Inside a small robot, this pulley takes torque from a gearmotor and passes it both to a wheel axle and to a T5-160 toothed belt, 4 mm wide, whose equal second pulley is 54.5 mm away. From the gearbox face outward, in mm: the motor's 3 mm D-shaft, 2.5 over the flat, is round to 2 and flatted to 10; the axle's 5 mm square, corners rounded to 5.95, begins at 6.5, its end bored 3.3 wide and 4.2 deep for the shaft's tip; the belt's lane runs from 5.3 to 10.2 between walls, and the shaft reaches it through a fork 9 wide. Tyres slip at 0.02 N m, but a pinned robot stalls the motor at 0.18 N m; 100 pulleys a year, running dry indoors.

The belt decides the teeth: (160 − 2 × 54.5) / 5 = 10.2, so ten teeth, with 1 mm of slack left for a tensioner. That makes the pulley 15 mm across. The lane's walls guide the belt, so it needs no flanges, and at 4.3 mm wide it runs 0.3 mm clear of each wall.

I print it solid in PETG in 0.1 mm layers, on its outer face, so teeth, socket and bore all stand upright. An 8 mm hub reaches through the fork to the point where the shaft's flat begins. That shoulder and the axle's end shut the pulley in, without a set screw.

The D-bore has 0.1 mm of play, and the 5.1 mm square socket is 3.7 mm deep. The weak spot is the flat, with only about 4 mm of grip. At stall it sees 180 / 1.1 = 160 N at its edge; at the tyres' slip it sees 18 N. Even if bare PETG gave until half the flat's width bore evenly, stall would press it with 180 / (3.9 × 1.1² / 2) = 76 MPa, and it yields at about 50, so a pinned robot would bruise it. The bore's flat therefore has a steel plate, 4 × 1 × 3.7 mm, let in flush from the socket's floor, where the axle's end keeps it. Behind the plate the PETG sees a peak of 2 × 160 / (3 × 0.9 × 3.7) = 32 MPa, at the plate's edge. The same 160 N pulls at the hub's walls beside the plate, 1.4 mm thick: 160 / (2 × 1.4 × 3.7) = 15 MPa on average, but more at the recess's corners, so I stall the first pulley both ways and look there for cracks.

The part in CadQuery (millimetres):

```python
"""Drive pulley, about z, which is the distance from the robot's middle; the gearbox's face is at z = 10.8."""

import math
import cadquery as cq

SQUARE = 5
SQUARE_PLAY = 0.1
PULLEY_TEETH = 10
PULLEY_D = 15
PULLEY_GROOVE = 1.5
GROOVE_FLOOR = 1.9
FLANK_ANGLE = 20
PULLEY_HUB_D = 8
SOCKET_DEPTH = 3.7
SHAFT_D, SHAFT_FLAT, SHAFT_L, SHAFT_ROUND, SHAFT_PLAY = 3, 2.5, 10, 2, 0.1
PLATE_W, PLATE_T, PLATE_L, PLATE_PLAY = 4, 1, 3.7, 0.1  # steel plate on the bore's flat
HALF_W, WALL = 24, 3
INNER = HALF_W - WALL
LANE, MOTOR_FACE = 16.1, 10.8  # distances from the middle
GAP, LEAD_IN = 0.3, 0.5  # room between printed pieces, and the chamfer that guides them in
FLAT_R = SHAFT_FLAT - SHAFT_D / 2
PULLEY_IN, PULLEY_OUT = LANE + GAP, INNER - GAP


def tan(degrees):
    return math.tan(math.radians(degrees))


def tooth(tip_x, tip_w, root_x):
    """The corners of a T5 tooth or groove that points along x."""
    root_w = tip_w + 2 * abs(tip_x - root_x) * tan(FLANK_ANGLE)
    return [(root_x, root_w / 2), (tip_x, tip_w / 2), (tip_x, -tip_w / 2), (root_x, -root_w / 2)]


def d_section(workplane, play=0.0):
    """The N20 motor's D-shaft, flat downward."""
    r, y = (SHAFT_D + play) / 2, -FLAT_R - play / 2
    x = math.sqrt(r**2 - y**2)
    return workplane.moveTo(-x, y).lineTo(x, y).threePointArc((0, r), (-x, y)).close()


def pulley_blank(socket_depth):
    """Ten teeth of T5 round a socket for the axle."""
    blank = (
        cq.Workplane("XY", origin=(0, 0, PULLEY_IN))
        .circle(PULLEY_D / 2)
        .extrude(PULLEY_OUT - PULLEY_IN)
        .edges("%CIRCLE")
        .chamfer(GAP)
    )
    # Room for an axle's square end, with its lead-in
    blank = (
        blank.faces(">Z")
        .workplane()
        .rect(SQUARE + SQUARE_PLAY, SQUARE + SQUARE_PLAY)
        .cutBlind(-socket_depth)
        .faces(">Z")
        .edges("%LINE")
        .chamfer(LEAD_IN)
    )
    groove = (
        cq.Workplane("XY", origin=(0, 0, PULLEY_IN))
        .polyline(tooth(-PULLEY_GROOVE, GROOVE_FLOOR, 0.5))
        .close()
        .extrude(PULLEY_OUT - PULLEY_IN)
        .val()
    )
    grooves = (
        cq.Workplane("XY")
        .polarArray(PULLEY_D / 2, 90, 360, PULLEY_TEETH)
        .eachpoint(lambda loc: groove.moved(loc))
    )
    return blank.cut(grooves)


hub_end = MOTOR_FACE + SHAFT_ROUND

# The hub slips onto the N20 motor's 3 mm D-shaft. The flat carries the torque; its shoulder and the axle's end shut the pulley in
hub = cq.Workplane("XY", origin=(0, 0, hub_end)).circle(PULLEY_HUB_D / 2).extrude(PULLEY_IN - hub_end)
bore = d_section(cq.Workplane("XY", origin=(0, 0, hub_end)), SHAFT_PLAY).extrude(SHAFT_L)
pulley = pulley_blank(SOCKET_DEPTH).union(hub).cut(bore).faces("<Z").edges().chamfer(GAP)

# Recess for the steel plate, open to the bore and the socket; backed by the recess, the plate's face is the bore's flat
recess = cq.Workplane(
    "XY", origin=(0, -FLAT_R - SHAFT_PLAY / 2 - PLATE_T, PULLEY_OUT - SOCKET_DEPTH - PLATE_L)
).box(PLATE_W + PLATE_PLAY, PLATE_T + PLATE_PLAY, PLATE_L, centered=(True, False, False))

result = pulley.cut(recess)
```
